This housing encloses the gears of a wrench that tightens two clamp bolts together, 44 N m each.

Positions in mm from midway between the bolts:
- Two socket gears at (±22, 0), 42 over the teeth, pitch radius 19.5; bushes 16 outside.
- Drive pinion at (0, 26.6), 33 over the teeth; bush 27 outside.
- The gears and their bush flanges take up 17 of depth from the mounting plate. The plate carries the other bushes, M4 threads at (±36, 30), (±41, −20), and seats for 4 mm dowels at (±22, 43).
- The square drives come out opposite the plate.
- A clamp finger stands on that side, held by M4 screws at (47, ±6).
- A slide's end stop stands at −49.5.
- Outdoors, 50 a year.

Each tooth force is 44 / 0.0195 = 2,260 N, and the gears push apart under it, so all three bushes sit in one solid piece. The case is milled from a block of 6061-T6, 24 mm thick: 17 mm of pocket and a 7 mm floor for the bushes.

The pockets are 44 mm wide for the socket gears and 36 mm for the pinion, which leaves 1 and 1.5 mm round the teeth.

The end stop limits the left side. The case ends at −48, with 4 mm of wall. The right side runs out to 52, because the finger's threads go 12 mm deep beside the pocket; 1.7 mm of wall remains between them.

Two 4 mm dowels are pressed into the case and line its bushes up with those in the plate. Four M4 screws go right through, their heads sunk by 2 mm.

The part in build123d (millimetres):

```python
"""Wrench case."""

from math import sqrt
from build123d import *

PITCH = {2.5: 0.45, 3: 0.5, 4: 0.7, 5: 0.8, 6: 1, 8: 1.25}  # ISO 261 coarse
CLEAR = {2.5: 2.9, 3: 3.4, 4: 4.5, 5: 5.5, 6: 6.6}  # ISO 273 medium
CAP_HEAD = {2.5: 4.5, 3: 5.5, 4: 7, 5: 8.5, 6: 10}  # ISO 4762
SMALL_DOWEL = 4
LEAD_IN_SIZE = 0.5
MODULE = 1.5
BOLT_PITCH = 44
SOCKET_TEETH = 26
PINION_TEETH = 20
WRENCH_T, WRENCH_POCKET, JOURNAL, PINION_JOURNAL = 24, 17, 14, 25
WRENCH_SCREWS, WRENCH_DOWELS = [(-36, 30), (36, 30), (-41, -20), (41, -20)], [(-22, 43), (22, 43)]
FINGER_SCREWS = [(47, -6), (47, 6)]


def on(z, points):
    return [Pos(x, y, z) for x, y in points]


def under(z, points):
    return [Pos(x, y, z) * Rot(180, 0, 0) for x, y in points]


UP = (0, 0, 1)
BELOW = (Align.CENTER, Align.CENTER, Align.MAX)
SOCKETS = [(-BOLT_PITCH / 2, 0), (BOLT_PITCH / 2, 0)]
WRENCH_PINION = (0, sqrt((MODULE * (SOCKET_TEETH + PINION_TEETH) / 2) ** 2 - (BOLT_PITCH / 2) ** 2))


def outline(corners, radius=0):
    """A polygon with round corners; a corner may bring its own radius."""
    with BuildSketch() as sketch:
        Polygon(*[corner[:2] for corner in corners], align=None)
        for x, y, *own in corners:
            if r := own[0] if own else radius:
                fillet(sketch.vertices().sort_by_distance((x, y, 0))[0], r)
    return sketch.sketch


def box(x0, y0, x1, y1):
    return [(x0, y0), (x1, y0), (x1, y1), (x0, y1)]


def slab(corners, thickness, radius=0, z=0, mode=Mode.ADD):
    extrude(Pos(0, 0, z) * outline(corners, radius), thickness, dir=UP, mode=mode)


def windows(shapes, thickness, radius=3, z=0):
    for corners in shapes:
        slab(corners, thickness, radius, z, Mode.SUBTRACT)


def drill(seats, d, depth):
    with Locations(*seats):
        Cylinder(d / 2, depth, align=BELOW, mode=Mode.SUBTRACT)


def lead_in(seats, d, size=LEAD_IN_SIZE):
    with Locations(*seats):
        Cone(d / 2, d / 2 + size, size, align=BELOW, mode=Mode.SUBTRACT)


def seat(seats, d, depth):
    """A reamed or bored hole with its lead-in."""
    drill(seats, d, depth)
    lead_in(seats, d)


def tapped(seats, size, depth, blind=True):
    drill(seats, size, depth)
    if blind:
        drill(seats, size - PITCH[size], depth + 3 * PITCH[size])


def cleared(seats, size, depth, counterbore=0):
    drill(seats, CLEAR[size], depth)
    if counterbore:
        drill(seats, CAP_HEAD[size] + 0.5, counterbore)


WRENCH_EDGE = [(-48, -27), (52, -27), (52, 14), (40, 44), (22, 60), (-22, 60), (-40, 44), (-48, 14)]
SOCKET_TIP, PINION_TIP = MODULE * (SOCKET_TEETH / 2 + 1), MODULE * (PINION_TEETH / 2 + 1)

with BuildPart() as case:
    slab(WRENCH_EDGE, WRENCH_T, 4)
    drill(under(0, SOCKETS), 2 * SOCKET_TIP + 2, WRENCH_POCKET)
    drill(under(0, [WRENCH_PINION]), 2 * PINION_TIP + 3, WRENCH_POCKET)
    windows([box(-BOLT_PITCH / 2, -10, BOLT_PITCH / 2, 16)], WRENCH_POCKET, 0)
    seat(under(WRENCH_POCKET, SOCKETS), JOURNAL + 2, WRENCH_T - WRENCH_POCKET)
    seat(under(WRENCH_POCKET, [WRENCH_PINION]), PINION_JOURNAL + 2, WRENCH_T - WRENCH_POCKET)
    cleared(on(WRENCH_T, WRENCH_SCREWS), 4, WRENCH_T, counterbore=2)
    seat(under(0, WRENCH_DOWELS), SMALL_DOWEL, WRENCH_T)
    tapped(on(WRENCH_T, FINGER_SCREWS), 4, 12)

result = case.part
```
